Design the housing half that carries the mechanism of a branch breaker pole: 42 per panelboard, 504,000 a year. X runs from the line end, Y up from the seat, Z from mid-pole, in mm.

Z room: 25.4. The face fills a panel's window, X 5.9 to 63.7, with its back at Y 57.5. The outer end hooks a 1.5 thick rail flange ending at X 73.5. The cover joins at Z 5, with 5.4 spigots at (6, 5) and (70.7, 11.5).

Pivots: handle (25, 52), 3 trunnion, ±15° and 2° past OFF; cradle (11, 22.5), 4.2 bore; armature (43.5, 50.5), 3.2 eye; trip cam (37.2, 48), 6.8 journal.

Held: line strap, X 13–14.5; arc chute, X 19–35, Y 2.7–16; bimetal root, X 51.8–54.5, Y 52–55.5; lug, 9 x 16, X 69.1, from Y 22.3; calibration screw (61.6, 43.2); latch spring (49.6, 45).

Arcs reach 10 kA; gas leaves outward.

All four pivots bear in this piece, close to an arc. BMC insulates, and as a thermoset it does not melt there. At 504,000 a year an injection mould pays.

The joint is off-centre, at Z 5. That makes the case 17.6 mm deep, and the pieces drop into slots that open at the joint. The side wall is 2.2 mm thick and the end walls 2.5.

At the outer end a hook reaches 2.8 mm under the rail's flange. The face leaves 0.4 mm at each end of the window, and its shoulders stay 0.5 mm behind the panel. The ends of the handle's throat are its stops, at 15° and 17°.

A hood 3.5 mm thick screens the line strap's end from the cradle. A rib roofs the arc chute, and a channel 4 mm high leads the gas out.

One spigot socket is round. The other is a slot 0.4 mm longer, since case and cover may shrink differently.

The model, in CadQuery:

```python
"""Pole case."""

from math import atan2, copysign, cos, degrees, radians, remainder, sin, tan
import cadquery as cq

SHEET = 1.5
HALF = SHEET / 2
DRAFT = 0.6
POLE_L = 76.2
POLE_H = 60
POLE_W = 25.2
SHOULDER = 57
FACE_X, BEVEL_X, FACE_BEVEL = (6.3, 63.3), 31, 2
POLE_WALL, POLE_SPLIT, POLE_FLOOR, POLE_SLOT = 2.5, 5, 10.4, -5  # wall, parting, inside of both floors, foot of the slots
POLE_RIVETS, RIVET_D, RIVET_SINK = [(6, 5), (70.7, 11.5), (4.6, 52.6), (61.2, 53)], 2.5, 1.7
SPIGOTS, SPIGOT_D, SPIGOT_H, SPIGOT_SLOT = POLE_RIVETS[:2], 5.4, 1.5, 0.4
HANDLE_PIVOT = (25, 52)
HANDLE_W = 9.6
HANDLE_T = 6
SHROUD_R = 8.5
THROW = 15
TRUNNION_D = 3
TRUNNION_L = 2.7
RESET = 2
LEG_T = 2.5
COPPER, STRIP_W, STEEL = 1.5, 6.6, 1
CONTACT_X, CONTACT_Y, CONTACT_D, CONTACT_T = 16, 10, 5, 1.5
LINE_TOP, HOOD_X, HOOD_TOP = CONTACT_Y + CONTACT_D / 2, CONTACT_X - 1, 16.5  # the line strap's end, and the hood over it
CRADLE_PIVOT = (11, 22.5)
CRADLE_POST = 4
CRADLE_FALL = 20
ARMATURE_PIVOT, ARMATURE_W, ARMATURE_SWING, ARMATURE_POST = (43.5, 50.5), 13.2, 4, 3.1
CURL_R = ARMATURE_POST / 2 + 0.05
SILL_R = 22.5
TRIP_CAM_AXIS = (37.2, 48)
TRIP_CAM_D = 6.8
BIMETAL_X = 51.8
BIMETAL_T = 1.2
BIMETAL_ROOT = (52, 55.5)
LOAD_NOTCH = 1.3
BIMETAL_BACK = BIMETAL_X + BIMETAL_T
CHUTE_X, CHUTE_Y, OPEN_STOP_X = (19, 35), (2.7, 16), 39.5
POLE_LUG, POLE_LUG_SIZE, LUG_FLOOR, LUG_ROOF = (69.1, 22.3), (9, 16, 9.8), 2.9, 9.8
CALIBRATION = (61.6, 43.2)


def plan(z):
    return cq.Workplane("XY", origin=(0, 0, z))


def turned(point, angle, centre=(0, 0)):
    """A point given from a centre, turned about it."""
    c, s = cos(radians(angle)), sin(radians(angle))
    return centre[0] + c * point[0] - s * point[1], centre[1] + s * point[0] + c * point[1]


def less(point, origin):
    return (point[0] - origin[0], point[1] - origin[1], *point[2:])


def heading(start, end):
    return degrees(atan2(end[1] - start[1], end[0] - start[0]))


def outline(z, corners, inset=0):
    """The wire of an anticlockwise polygon, moved in by the inset; a corner's third number is its radius."""
    path = plan(z)
    for i, corner in enumerate(corners):
        way_in = heading(corners[i - 1], corner)
        way_out = heading(corner, corners[(i + 1) % len(corners)])
        half = remainder(way_out - way_in, 360) / 2
        inward, stretch = way_in + half + 90, 1 / cos(radians(half))
        apex = turned((inset * stretch, 0), inward, corner)
        radius = (*corner, 0)[2]
        bend = copysign(radius, half) - inset if radius else 0  # negative in a hollow corner
        reach = bend * tan(radians(half))
        start = turned((-reach, 0), way_in, apex)
        path = path.lineTo(*start) if i else path.moveTo(*start)
        if radius:
            middle = turned((bend * (stretch - 1), 0), inward, apex)
            path = path.threePointArc(middle, turned((reach, 0), way_out, apex))
    return path.close().val()


def eased(corners, radius):
    """Gives this radius to the corners that have none of their own."""
    return [(*corner, radius)[:3] for corner in corners]


def rect(x0, x1, y0, y1, radius=0):
    return [(x0, y0, radius), (x1, y0, radius), (x1, y1, radius), (x0, y1, radius)]


def discs(z, diameter, centres, amount, angle=0):
    return plan(z).pushPoints(centres).circle(diameter / 2).extrude(amount, taper=angle)


def drafted(z, corners, amount):
    """An extrusion whose walls lean in from the outline by the draft angle."""
    lean = abs(amount) * tan(radians(DRAFT))
    return cq.Workplane(obj=cq.Solid.makeLoft([outline(z, corners), outline(z + amount, corners, lean)], True))


SILL_X, SILL_Y = turned((CURL_R, -SILL_R), -ARMATURE_SWING, ARMATURE_PIVOT)
LATCH_SPRING_FOOT = turned((CURL_R + STEEL + 0.1, -5.3), -ARMATURE_SWING, ARMATURE_PIVOT)
LATCH_SPRING = (LATCH_SPRING_FOOT, (BIMETAL_X - 2.2, LATCH_SPRING_FOOT[1]))


def cradle_fallen(point):
    """Where a point of the latched cradle lies when the breaker has tripped."""
    return turned(less(point, CRADLE_PIVOT), -CRADLE_FALL, CRADLE_PIVOT)


POLE_OUTLINE = eased([(0, 0, 1), (73.7, 0), (73.7, -1.7), (70.7, -1.7), (70.7, -4.2), (POLE_L, -4.2, 1),  # hook for the rail's flange
                      (POLE_L, 41, 1), (65.5, 41, 0), (65.5, SHOULDER), (FACE_X[1], SHOULDER), (FACE_X[1], POLE_H),
                      (FACE_X[0], POLE_H), (FACE_X[0], SHOULDER), (0, SHOULDER, 1)], 0.5)
POLE_CEILING, POLE_END = POLE_H - POLE_WALL, POLE_L - POLE_WALL
LINE_SLOT = (CONTACT_X - CONTACT_T - COPPER - 0.12, CONTACT_X - CONTACT_T + 0.12)
ROOT_SLOT = (BIMETAL_X - 0.1, BIMETAL_BACK + COPPER + 0.1)
VENT_TOP = 6.5
SEAM_LIP, SEAM_LIP_H = (48.5, 58.3, BIMETAL_ROOT[1] + 0.5, POLE_H - 1.8), 4  # laps the seam over the live root: 8.5 from there to the face
POLE_ROOM = eased([(POLE_WALL, HOOD_TOP), (HOOD_X, HOOD_TOP), (HOOD_X, LINE_TOP + 0.5, 0.5),  # keeps the line side 7 through air from the cradle, which is on the load side
                   (LINE_SLOT[0], LINE_TOP + 0.5, 0.5), (LINE_SLOT[0], POLE_WALL, 0),  # backs the fixed contact
                   *[(x + dx, y, 0.5) for x in (CHUTE_X[0] - 2.1, CHUTE_X[1] + 0.3) for dx, y in ((0, POLE_WALL), (0, 4), (1.8, 4), (1.8, POLE_WALL))],
                   (POLE_END, POLE_WALL, 0), (POLE_END, VENT_TOP, 0), (OPEN_STOP_X, VENT_TOP, 2),  # vent channel
                   (OPEN_STOP_X, cradle_fallen((OPEN_STOP_X, SILL_Y - 0.3))[1]), cradle_fallen((41.7, SILL_Y - 0.06)),  # stops blade and cradle, and screens the trip unit
                   (41.4, 8.7), (65.5, 8.7), (65.5, 19.7), (62, 19.7), (62, 38.5), (59.9, 38.5), (59.9, 49), (ROOT_SLOT[1], BIMETAL_ROOT[0] + 1.2),
                   (ROOT_SLOT[1], SEAM_LIP[2], 0.5), (ROOT_SLOT[0], SEAM_LIP[2], 0.5), (ROOT_SLOT[0], BIMETAL_ROOT[0]),  # grips the bimetal's root
                   (51.1, 50), (51.1, 41.5), (47, 41.5), (47, POLE_CEILING), (8.8, POLE_CEILING), (8.8, 48.5, 2), (POLE_WALL, 48.5)], 1)
POLE_POCKETS = [(POLE_WALL, 10, 9.5, 14), (67.8, POLE_END, 15.5, 20)]
TRUNNION_PAD = (HANDLE_PIVOT[0] - 4.5, HANDLE_PIVOT[0] + 4.5, HANDLE_PIVOT[1] - 4.5)
GUIDE_RIB = (CHUTE_X[0] - 2, OPEN_STOP_X + 1, CHUTE_Y[1] + 0.2, CHUTE_Y[1] + 3)  # guides the blade, roofs the arc chamber and holds the chute down


def bearing_pad(x0, x1, y):
    """A pad that runs up into the pole's ceiling."""
    return rect(x0, x1, y, POLE_CEILING + 1.6, 1.5)


def pole_block():
    """The outside of the case, drafted from the parting; the face is bevelled from the handle outward."""
    outside = -POLE_W / 2
    bevel = [(POLE_H, outside), (POLE_H - FACE_BEVEL, outside), (POLE_H, outside + FACE_BEVEL)]
    return (
        drafted(POLE_SPLIT, POLE_OUTLINE, outside - POLE_SPLIT)
        .cut(discs(outside, 4.8, POLE_RIVETS, RIVET_SINK))
        .cut(cq.Workplane("YZ", origin=(BEVEL_X, 0, 0)).polyline(bevel).close().extrude(POLE_L))
    )


def pole_shell():
    """The walls and pads of the case."""
    outside, floor, curl = -POLE_W / 2, -POLE_FLOOR, -(ARMATURE_W / 2 + 0.15)
    shell = pole_block()
    for room in (POLE_ROOM, *(rect(*pocket, 1) for pocket in POLE_POCKETS)):
        shell = shell.cut(drafted(POLE_SPLIT, room, floor - POLE_SPLIT))
    pad = bearing_pad(TRIP_CAM_AXIS[0] - 4.5, ARMATURE_PIVOT[0] + 5.5, TRIP_CAM_AXIS[1] - 4.5)
    return (
        shell
        .union(discs(floor, 8.5, [CRADLE_PIVOT], -(HALF + 0.1) - floor, DRAFT))
        .union(drafted(floor, pad, curl - floor))
        .cut(discs(outside, TRIP_CAM_D, [TRIP_CAM_AXIS], curl - outside, -DRAFT))
    )


(x, y), (long, high, _), deep = POLE_LUG, POLE_LUG_SIZE, POLE_SLOT - POLE_SPLIT
(screw_x, screw_y), (seat_x, seat_y), leg = CALIBRATION, LATCH_SPRING[1], -HANDLE_W / 2 - LEG_T - 0.2
throat = [turned((s * (HANDLE_T / 2 + 0.1), r), THROW if s < 0 else -THROW - RESET, HANDLE_PIVOT) for s, r in ((1, 4), (1, 12), (-1, 12), (-1, 4))]
case = (
    pole_shell()
    .union(drafted(-POLE_FLOOR, bearing_pad(*TRUNNION_PAD), POLE_FLOOR + leg))
    .cut(discs(leg, TRUNNION_D + 0.2, [HANDLE_PIVOT], -TRUNNION_L))
    .union(discs(HALF, CRADLE_POST, [CRADLE_PIVOT], -SHEET - 0.1))
    .union(discs(-ARMATURE_W / 2 - 0.2, ARMATURE_POST, [ARMATURE_PIVOT], ARMATURE_W, DRAFT / 2))
    .union(drafted(-POLE_FLOOR, rect(*GUIDE_RIB, 1), POLE_FLOOR + POLE_SLOT))
    .cut(discs(POLE_SPLIT, 2 * SHROUD_R + 0.6, [HANDLE_PIVOT], deep, DRAFT))
    .cut(drafted(POLE_SPLIT, throat, deep))  # its ends stop the handle
)
for *slot, foot in ((*LINE_SLOT, -1, 3, POLE_SLOT),
                    (POLE_END - 1, POLE_L + 1, POLE_WALL, VENT_TOP, POLE_SLOT),  # vent
                    (x - long / 2 - 0.15, x + long / 2 + 0.15, y - 0.15, y + high + 0.15, POLE_SLOT),  # lug
                    (x - 3.3, x + 3.3, y + high - 1, y + high + 4, -3.3),  # its screw
                    (x, POLE_L + 1, y + LUG_FLOOR + COPPER - 0.2, y + LUG_ROOF + 0.2, -3.5),  # wire entry
                    (61, x, y + LUG_FLOOR - 0.1, y + LUG_FLOOR + COPPER + 0.1, LOAD_NOTCH - STRIP_W / 2 - 0.3),  # the load strap's notch
                    (screw_x - 3, screw_x + 1, screw_y - 1.7, screw_y + 1.7, -1.7),  # calibration screw
                    (screw_x - 0.12, screw_x + 1.85, screw_y - 3.1, screw_y + 3.1, -3),  # holds its head both ways
                    (screw_x, screw_x + 5, screw_y - 1.3, screw_y + 1.3, -1.25),  # way for its key
                    (*SEAM_LIP, POLE_SPLIT - SEAM_LIP_H - 0.2),
                    (46, seat_x + 0.07, seat_y - 1.9, seat_y + 1.9, -1.8)):  # latch spring
    case = case.cut(drafted(POLE_SPLIT, rect(*slot), foot - POLE_SPLIT))
case = case.cut(discs(POLE_SPLIT, SPIGOT_D + 0.1, SPIGOTS[:1], -SPIGOT_H - 0.2))
spigot_slot = (  # a slot, since case and cover do not shrink quite alike
    plan(POLE_SPLIT)
    .pushPoints(SPIGOTS[1:])
    .slot2D(SPIGOT_SLOT + SPIGOT_D + 0.1, SPIGOT_D + 0.1, heading(*SPIGOTS))
    .extrude(-SPIGOT_H - 0.2)
)
rivet_holes = discs(-POLE_W / 2, RIVET_D + 0.1, POLE_RIVETS, POLE_SPLIT + POLE_W / 2 + SPIGOT_H, -DRAFT)
case = case.cut(spigot_slot).cut(rivet_holes)

result = case
```
